This is the lowest plate of a restaurant delivery robot, 100 a year, and it ties all the running gear together 30 mm above a wet floor. From the middle of the drive axle, it meets four castors at 180 out and 370 ahead and behind (each wheel sweeps a 63 mm radius, and one may carry 530 N), two 150 x 40 drive wheels centred 200 out that must drop out downward with their gearmotors, arm pivots 155 out and 200 ahead, and M6 spring guides 161 out and 105 behind. M8 pillars stand at 190 out, 250 ahead and 170 behind, and at 48 out, 272 and 368 behind; floor sensors of 160 x 30 and 80 x 80 look down 425 and 330 ahead; batteries stand 155 ahead; 12 mm drains pass at 75 right, 345 ahead, and 210 out, 225 behind; and bowed skirts, inside faces 248.5 out and 478.5 ahead and behind, take M5 screws 90 and 340 ahead and behind, 22 above the plate's underside. The gearmotors are 60 wide and reach inward to 8 from the middle. The sensors' M4 screws are 176 and 96 apart, and the batteries' welded tray is 158 x 185 inside. Each castor bracket has two tabs, 4 thick and 30 wide, 106 and 246.5 out; each pivot bracket has two 6 mm pin holes, one 18 right and 13 ahead of the pivot's middle, the other 18 left and 13 behind.

The plate has to carry the castors yet be open almost everywhere a wheel moves. I cut it from 3 mm steel, which takes welded castor and pivot brackets, and fold a 36 mm flange up along each side. The flanges give back the stiffness that the wells remove, and they take the skirt screws.

Each castor gets a 132 mm round well, 3 mm clear of its sweep. The drive wells are 154 long, so a 150 mm wheel drops straight through. They cut only the lowest 10 mm of the flange, and the upper 26 runs on past the axle. Narrower openings, 90 long, continue inward for the gearmotors and leave an 8 mm tie in the middle.

Slots and flange notches locate the castor brackets for welding, and pairs of 6 mm pin holes locate the pivot brackets. At both bowed ends the outline stays 1.5 mm inside the skirts. Edges within reach are broken 0.25.

The part in build123d (millimetres):

```python
"""Bottom plate. The origin is on its underside, 45 below the middle of the drive axle; -y is ahead, +x is left."""

import math
from build123d import *

SIDES = (1, -1)  # left, right
CLEAR = {3: 3.4, 4: 4.5, 5: 5.5, 6: 6.6, 8: 9}  # clearance holes, ISO 273 medium
EDGE_BREAK = 0.25  # pieces that hands meet, and that are too large to tumble, have their cut edges brushed to this at the bench
SQUARE_HOLE = 10  # holes under this size keep their square edge, for screw heads and clinch nuts
CLINCH_HOLE = {3: 4.2, 4: 5.4, 5: 6.4, 6: 8.7}  # holes for self-clinching nuts and standoffs
HALF_W = 250
HALF_L = 480  # the rear end repeats the front
BOW_R = 900
BOW_ANGLE = 13.5
CORNER_R = 45
SHEET_T = 1.5  # the skirts
PLATE_T = 3  # this plate
SKIRT_SCREW_Y = (90, 340)
SKIRT_SCREW_IN = 22  # from the skirt's lower and upper edge
FLANGE_H = 36
FLANGE_Y = 410
FIGURE_Y = 320
FOOT_PITCH = 96
SIDE_PILLARS = [(s * 190, y) for y in (-250, 170) for s in SIDES]
SPINE_PILLARS = [(s * FOOT_PITCH / 2, FIGURE_Y + k * FOOT_PITCH / 2) for k in (-1, 1) for s in SIDES]
PILLARS = SIDE_PILLARS + SPINE_PILLARS
CASTOR_X, CASTOR_Y = 180, 370  # right in the corners: a wheel sweeps R63, and passes the plate's flange by 2.4
CASTORS = [(s * CASTOR_X, k * CASTOR_Y) for k in (-1, 1) for s in SIDES]
CASTOR_WELL_D, CASTOR_WELL_MOUTH = 132, 50  # each well runs out through the flange's bend
BRIDGE_T = 4
BRIDGE_LEGS = (-74, HALF_W - SHEET_T - BRIDGE_T / 2 - CASTOR_X)  # outward from the swivel's axis
BRIDGE_TAB = 30
TAB_PLAY = 0.2
JIG_PIN = 6  # two pins of this size set a piece for welding
WHEEL_WELL_X, WHEEL_WELL_L, WHEEL_WELL_H = 110, 154, 10  # open to the flange: a wheel slides off its axle and drops out
BELLY_L, BELLY_TIE = 90, 8  # each well runs on under its gearmotor, which drops out once the axle is drawn outward
BATTERY_Y = -155
TRAY_WINDOW = (130, 150)
DRAINS = [(-75, -345), *((s * 210, 225) for s in SIDES)]
DRAIN_D = 12
GUIDE_SENSOR_Y, GUIDE_SENSOR, GUIDE_SENSOR_EARS = -425, (160, 30), 176
TAG_READER_Y, TAG_READER, TAG_READER_EARS = -330, (80, 80), 96
PIVOT_Y = -200
PIVOT_TUBE_X = 120
PIVOT_TUBE_L = 70
SUPPORT_X = PIVOT_TUBE_X + PIVOT_TUBE_L / 2
SUPPORT_PINS = ((-18, -13), (18, 13))
SPRING_X, SPRING_Y = 161, 105


def rounded(path, radii):
    """Edges of a polyline whose corners are rounded."""
    edges, at = [], path[0]
    for before, corner, after, r in zip(path, path[1:], path[2:], radii):
        a, b = (corner - before).normalized(), (after - corner).normalized()
        back = r * math.tan(math.radians(a.get_angle(b)) / 2)
        edges += [Edge.make_line(at, corner - a * back), Edge.make_tangent_arc(corner - a * back, a, corner + b * back)]
        at = corner + b * back
    return [*edges, Edge.make_line(at, path[-1])]


def folded(points, t, r):
    """Section of a bent sheet. points: corners of its middle line; r: the inside radius, or one for each bend."""
    radii = r if isinstance(r, tuple) else (r,) * (len(points) - 2)
    path = [Vector(p) for p in points]
    lefts = [Vector(0, 0, 1).cross(b - a).normalized() for a, b in zip(path, path[1:])]
    corners = list(zip(lefts, lefts[1:]))
    mitres = [lefts[0], *((a + b) / (1 + a.dot(b)) for a, b in corners), lefts[-1]]
    with BuildSketch(mode=Mode.PRIVATE) as section:
        with BuildLine():
            for side in SIDES:
                add(rounded([p + m * side * t / 2 for p, m in zip(path, mitres)], [v if side * a.cross(b).Z > 0 else v + t for v, (a, b) in zip(radii, corners)]))
            for end in (0, -1):
                Line(path[end] - mitres[end] * t / 2, path[end] + mitres[end] * t / 2)
        make_face()
    return section.sketch


def cut_edges(sheet, t):
    """The edges that the laser leaves on both sides of a sheet of thickness t, but those of small holes."""
    sides = [face for face in sheet.faces() if 2 * face.area > t * sum(edge.length for edge in face.edges())]
    edges = [edge for face in sides for edge in face.edges()]
    return [edge for edge in edges if edges.count(edge) == 1 and not (edge.is_closed and edge.length < math.pi * SQUARE_HOLE)]


def bow(inset, to_y):
    """Corners of the bowed front, inset from the skirt's outside, with its sides running back to to_y."""
    angle = math.radians(BOW_ANGLE)
    x, tip = HALF_W - inset, BOW_R - HALF_L - (BOW_R - inset) / math.cos(angle)
    corner = tip + x * math.tan(angle)
    return [(-x, to_y), (-x, corner), (0, tip), (x, corner), (x, to_y)]


def bow_radii(inset):
    return CORNER_R - inset, BOW_R - inset, CORNER_R - inset


def bow_face(inset, to_y):
    corners = [Vector(p) for p in bow(inset, to_y)]
    with BuildSketch(mode=Mode.PRIVATE) as plan:
        with BuildLine():
            add(rounded(corners, bow_radii(inset)))
            Line(corners[-1], corners[0])
        make_face()
    return plan.sketch


def grid(across, along):
    return [(s * across / 2, k * along / 2) for k in (-1, 1) for s in SIDES]


def flanged_plate(inset):
    """A chassis plate with its flat on z = 0 and a flange turned up along each side, close inside the skirts."""
    x = HALF_W - SHEET_T - PLATE_T / 2
    with BuildPart() as plate:
        with BuildSketch():
            add(bow_face(inset, 0))
            mirror(about=Plane.XZ)
            Rectangle(2 * (x - 1.5 * PLATE_T), 2 * HALF_L, mode=Mode.INTERSECT)
        extrude(amount=PLATE_T)
        with BuildSketch(Plane.XZ):
            add(folded([(-x, FLANGE_H), (-x, PLATE_T / 2), (x, PLATE_T / 2), (x, FLANGE_H)], PLATE_T, PLATE_T))
        extrude(amount=FLANGE_Y, both=True)
    return plate.part


def holes(places, d):
    """Round holes as a sketch."""
    with BuildSketch(mode=Mode.PRIVATE) as pattern:
        with Locations(*places):
            Circle(d / 2)
    return pattern.sketch


def skirt_holes():
    return holes([(s * y, SKIRT_SCREW_IN) for y in SKIRT_SCREW_Y for s in SIDES], CLINCH_HOLE[5])


SENSOR_SCREWS = [(s * ears / 2, y) for y, ears in ((GUIDE_SENSOR_Y, GUIDE_SENSOR_EARS), (TAG_READER_Y, TAG_READER_EARS)) for s in SIDES]
SPRINGS = [(s * SPRING_X, SPRING_Y) for s in SIDES]
brushed = True

with BuildPart() as plate:
    add(flanged_plate(2 * SHEET_T))
    with BuildSketch():
        add(holes(CASTORS, CASTOR_WELL_D))
        for y, size in ((GUIDE_SENSOR_Y, GUIDE_SENSOR), (TAG_READER_Y, TAG_READER)):
            with Locations((0, y)):
                RectangleRounded(size[0] + 2, size[1] + 2, 3)
        add(holes(SENSOR_SCREWS, CLINCH_HOLE[4]))
        add(holes(PILLARS, CLEAR[8]))
        add(holes(SPRINGS, CLEAR[6]))
        add(holes(DRAINS, DRAIN_D + 2))
        add(holes([(s * SUPPORT_X + x, PIVOT_Y + y) for s in SIDES for x, y in SUPPORT_PINS], JIG_PIN))
        with Locations(*grid(2 * (CASTOR_X + BRIDGE_LEGS[0]), 2 * CASTOR_Y)):
            Rectangle(BRIDGE_T + 2 * TAB_PLAY, BRIDGE_TAB + TAB_PLAY)
        with Locations((0, BATTERY_Y)):
            RectangleRounded(*TRAY_WINDOW, 10)
    extrude(amount=PLATE_T, mode=Mode.SUBTRACT)
    with BuildSketch() as wells:
        with Locations(*[(s * HALF_W, 0) for s in SIDES]):
            Rectangle(2 * (HALF_W - WHEEL_WELL_X), WHEEL_WELL_L)
        Rectangle(2 * HALF_W, BELLY_L)
        Rectangle(BELLY_TIE, BELLY_L, mode=Mode.SUBTRACT)
        fillet(wells.vertices(), 6)
        with Locations(*grid(2 * HALF_W, 2 * CASTOR_Y)):
            Rectangle(CASTOR_WELL_D, CASTOR_WELL_MOUTH)
    extrude(amount=WHEEL_WELL_H, mode=Mode.SUBTRACT)
    with BuildSketch(Plane.YZ):
        add(skirt_holes())
        with Locations(*[(s * CASTOR_Y, FLANGE_H) for s in SIDES]):
            Rectangle(BRIDGE_TAB + TAB_PLAY, 2 * PLATE_T)
    extrude(amount=HALF_W, both=True, mode=Mode.SUBTRACT)
    if brushed:  # the flanges' tops and ends, behind the skirts, are drawn square
        chamfer([edge for edge in cut_edges(plate, PLATE_T) if edge.center().Z < FLANGE_H / 2 and round(abs(edge.center().Y)) != FLANGE_Y], EDGE_BREAK)

result = plate.part
```
